The lower leg of our exoskeleton needs a rigid cuff round the front of the wearer's shin, open at the back so that the leg can be laid in. One per leg, 200 a year, and I'd like a single version for both sides.

The limb's section is a 40 mm radius in front and a 54 mm radius behind, joined by 34 mm flats, with a 6 mm liner round it. One flat faces the leg bar. There the cuff is screwed to a flat plate, 50 mm high, with two M5 threads, 26 mm apart vertically, centred 170 mm below the knee and 8 mm ahead of the bar's centreline.

A calf strap closes the back, 111 mm below the knee. Its fixed end needs three 5 mm rivets, 18 mm apart, behind the leg on the bar's side. Its buckle, on the opposite flat, has two M4 screws 58 mm apart.

Worst case, the knee drive's 147 N m reaches the leg 140 mm below the knee: 1,050 N, acting about 49 mm from the plate.

The cuff hangs from one side, so the push on the shin bends it beside the plate. With 4 mm sheet the push acts 50 mm from the plate: 1,050 N × 50 mm = 52.5 N m. A sheet 130 mm high and 4 mm thick has 347 mm³, which gives 151 MPa if its whole height carries. 7075-T6 yields at about 500 MPa.

But the plate is only 50 mm high, and the bending gathers beside it. If those 50 mm carry it all, they have 133 mm³ and see 394 MPa, and more beside the screws: still to be tested. At 3 mm they would have 75 mm³ and see 686 MPa, and the shell could yield there. So could a soft sheet alloy at 4 mm.

I ask the calf strap's designer for rivets that grip 10 mm, where 3 mm sheet would need 9, and for M4 × 10 screws in the buckle instead of M4 × 8. The plate's M5 × 8 screws stay, with 4 mm of thread in the plate: 10 mm ones would reach the bar behind it.

I laser-cut it flat with all its holes and roll it. The inner radius of 46 mm in front leaves room for the liner and, at 11.5 times the thickness, is gentle enough for this temper. The shell runs from the far flat round the front, along the bar's side, and ends in a short wing behind, where the strap is riveted.

It is centred 140 mm below the knee. All hole patterns are repeated above and below the middle: four holes for the plate, two sets of rivet holes, and three for the buckle, of which the middle one serves both hands. Turned over, the shell fits the other leg.

CAD program (build123d, mm):

```python
"""Shin shell. x runs rearward from the bar's centreline, y from the plate's face toward the leg, and z along the leg from the shell's middle, 140 below the knee."""

import math
from collections import namedtuple
from build123d import *

SIDES = (-1, 1)
CLEAR = {2.5: 2.7, 3: 3.4, 4: 4.5, 5: 5.5, 6: 6.6}
RIVET_HOLE = 5.2


def polar(radius, angle):
    return (radius * math.cos(math.radians(angle)), radius * math.sin(math.radians(angle)))


def grid(xs, ys):
    return [(x, y) for y in ys for x in xs]


Link = namedtuple("Link", "width length bar clamp flute")
SHANK_LINK = Link(width=60, length=195, bar=36, clamp=50, flute=30)
Band = namedtuple("Band", "posts near far width corner span", defaults=(0, None))
PAD_T = 6
SHELL_T = 4  # at 3 the sheet could yield beside the plate, which is only 50 high
STRAP_T = 2
BINDING = 5
RIVET_EDGE = 11
ANCHOR_PITCH = 18
TUCK_ANGLE, TUCK_L = 60, 12  # so far before the shell a pad leaves its strap, and it slides under the liner as the strap is drawn in
Cuff = namedtuple("Cuff", "shell liner strap cushion mouth")


def limb_line(front, rear, flat, ahead, wall):
    """The skin of a limb with a front and a rear radius, about one and a half times round, starting rearward on the side of the link."""
    behind, before = (flat / 2 - ahead, wall + rear, rear), (-flat / 2 - ahead, wall + front, front)
    return [(before[0], wall, 0), behind, before, behind, before]


def front_cuff(front, rear, flat, ahead, shell_t, shell_h, strap_h, tail, tapes=0):
    """A padded shell that opens like a wedge round the front of a limb, closed behind by a padded strap."""
    hard, wing = PAD_T + shell_t, 4 + 2 * RIVET_EDGE
    line, splay = limb_line(front, rear, flat, ahead, hard), 2 * math.atan((rear - front) / flat)
    mouth = flat + rear * (math.pi + splay)
    shell = (mouth, mouth + 2 * flat + front * (math.pi - splay) + wing)
    x, y, r = line[1][0], hard + rear + tapes / 2, rear + tapes / 2
    over, step = [line[0], (x, y, r), (*line[2][:2], front + tapes), line[3]], 2 * (hard + tapes)
    u, v = polar(step + 0.1, 90 + math.degrees(splay) - TUCK_ANGLE)
    under = [*over[:2], (x + u, y + v, r - step), (*line[2][:2], front - hard)]
    return Cuff(Band(line, PAD_T, hard, shell_h, 8, shell), Band(line, 0, PAD_T, shell_h + 2 * BINDING, 10, shell),
                Band(over, hard, hard + STRAP_T, strap_h, 5, (flat + wing - 2 * RIVET_EDGE, mouth + tail)),
                Band(under, shell_t, hard, strap_h + 2 * BINDING, 8, (flat + wing + 2, mouth + TUCK_L)), mouth)


SHIN_CUFF, SHIN_CUFF_AT, CALF_STRAP_AT = front_cuff(40, 54, 34, 14, SHELL_T, 130, 66, 90), 140, 111  # below the knee
BUCKLE_AT = 17
BUCKLE_BOLT = 29
CUFF_BOLT = 13
SHIN_BOLT_AHEAD = 8
Run = namedtuple("Run", "x y heading length curve")


def along(run, s, right=0):
    """The point and heading s along a run, and so far to its right."""
    heading = run.heading + run.curve * s
    if run.curve:
        x = run.x + (math.sin(heading) - math.sin(run.heading)) / run.curve
        y = run.y - (math.cos(heading) - math.cos(run.heading)) / run.curve
    else:
        x, y = run.x + s * math.cos(heading), run.y + s * math.sin(heading)
    return x + right * math.sin(heading), y - right * math.cos(heading), heading


def runs(band):
    """The straights and arcs of a band."""
    whole = []
    for (x0, y0, r0), (x1, y1, r1) in zip(band.posts, band.posts[1:]):
        apart = math.hypot(x1 - x0, y1 - y0)
        heading = math.atan2(y1 - y0, x1 - x0) - math.asin((r1 - r0) / apart)
        if whole:
            x, y, last = along(whole[-1], whole[-1].length)
            whole.append(Run(x, y, last, abs(r0) * ((heading - last) * math.copysign(1, r0) % math.tau), 1 / r0))
        whole.append(Run(x0 + r0 * math.sin(heading), y0 - r0 * math.cos(heading), heading, math.sqrt(apart ** 2 - (r1 - r0) ** 2), 0))
    first, last = band.span or (0, math.inf)
    kept, s = [], 0
    for run in whole:
        a, b = max(first - s, 0), min(last - s, run.length)
        if b - a > 1e-3:
            kept.append(Run(*along(run, a), b - a, run.curve))
        s += run.length
    return kept


def band_length(band):
    return sum(run.length for run in runs(band))


def course_line(course, right=0):
    with BuildLine(mode=Mode.PRIVATE) as line:
        for run in course:
            start, middle, end = (along(run, run.length * k / 2, right)[:2] for k in range(3))
            if run.curve:
                ThreePointArc(start, middle, end)
            else:
                Line(start, end)
    return line.line


def band_edges(band, share):
    """Lower and upper edge at that share of a band's length."""
    if not isinstance(band.width, list):
        return -band.width / 2, band.width / 2
    a, b = next((a, b) for a, b in zip(band.width, band.width[1:]) if share <= b[0] + 1e-9)
    blend = (1 - math.cos(math.pi * (share - a[0]) / (b[0] - a[0]))) / 2
    return a[1] + (b[1] - a[1]) * blend, a[2] + (b[2] - a[2]) * blend


def even_band(band):
    """A band of one width, with rounded ends."""
    course = runs(band)
    ends = [(course[0], 0), (course[-1], course[-1].length)]
    with BuildPart() as strip:
        with BuildSketch():
            with BuildLine():
                add([course_line(course, band.near), course_line(course, band.far)])
                for run, s in ends:
                    Line(along(run, s, band.near)[:2], along(run, s, band.far)[:2])
            make_face()
        extrude(amount=band.width / 2, both=True)
        if band.corner:
            tips = [(*along(run, s, (band.near + band.far) / 2)[:2], z) for run, s in ends for z in band_edges(band, 0)]
            fillet([strip.edges().sort_by_distance(tip)[0] for tip in tips], band.corner)
    return strip.part


def on_band(band, s, z):
    """A place on a band's far face, s along its line; its x runs on along the band and its z points out."""
    for run in runs(band):
        if s <= run.length:
            x, y, heading = along(run, s, band.far)
            return Pos(x, y, z) * Rot(0, 0, math.degrees(heading)) * Rot(90, 0, 0)
        s -= run.length


def clamp_centre(link):
    return link.length - link.clamp / 2


def pierced_band(band, holes, thread=5):
    """A band with screw holes (x, z) through the flat that lies on y = 0."""
    with BuildPart() as strip:
        add(even_band(band))
        with BuildSketch(Plane.XZ):
            with Locations(*holes):
                Circle(CLEAR[thread] / 2)
        extrude(amount=band.near - band.far, mode=Mode.SUBTRACT)
    return strip.part


def cuff_holes(ahead, offset):
    return grid([-ahead], sorted({side * offset + k * CUFF_BOLT for side in SIDES for k in SIDES}))


SHIN_SHELL_HOLES = cuff_holes(SHIN_BOLT_AHEAD, clamp_centre(SHANK_LINK) - SHIN_CUFF_AT)
CALF_LEVELS = [k * (SHIN_CUFF_AT - CALF_STRAP_AT) for k in SIDES]
BUCKLE_BOLTS = grid([0], (-BUCKLE_BOLT, BUCKLE_BOLT))
BUCKLE_HOLES = sorted({(BUCKLE_AT, level + y, CLEAR[4]) for level in CALF_LEVELS for x, y in BUCKLE_BOLTS})
ANCHOR_HOLES = grid([0], (-ANCHOR_PITCH, 0, ANCHOR_PITCH))
ANCHOR_RIVETS = [(RIVET_EDGE, y, RIVET_HOLE) for x, y in ANCHOR_HOLES]


def shell_rivets(cuff, levels):
    """The holes that take the strap's fixed end, at the end of a shell."""
    return [(band_length(cuff.shell) - s, level + z, d) for level in levels for s, z, d in ANCHOR_RIVETS]


SHIN_RIVETS = shell_rivets(SHIN_CUFF, CALF_LEVELS)
strip = pierced_band(SHIN_CUFF.shell, SHIN_SHELL_HOLES)
band = SHIN_CUFF.shell
holes = SHIN_RIVETS + BUCKLE_HOLES

with BuildPart() as piece:
    add(strip)
    for s, z, d in holes:
        with Locations(on_band(band, s, z)):
            Cylinder(d / 2, 3 * abs(band.far - band.near), mode=Mode.SUBTRACT)

result = piece.part
```
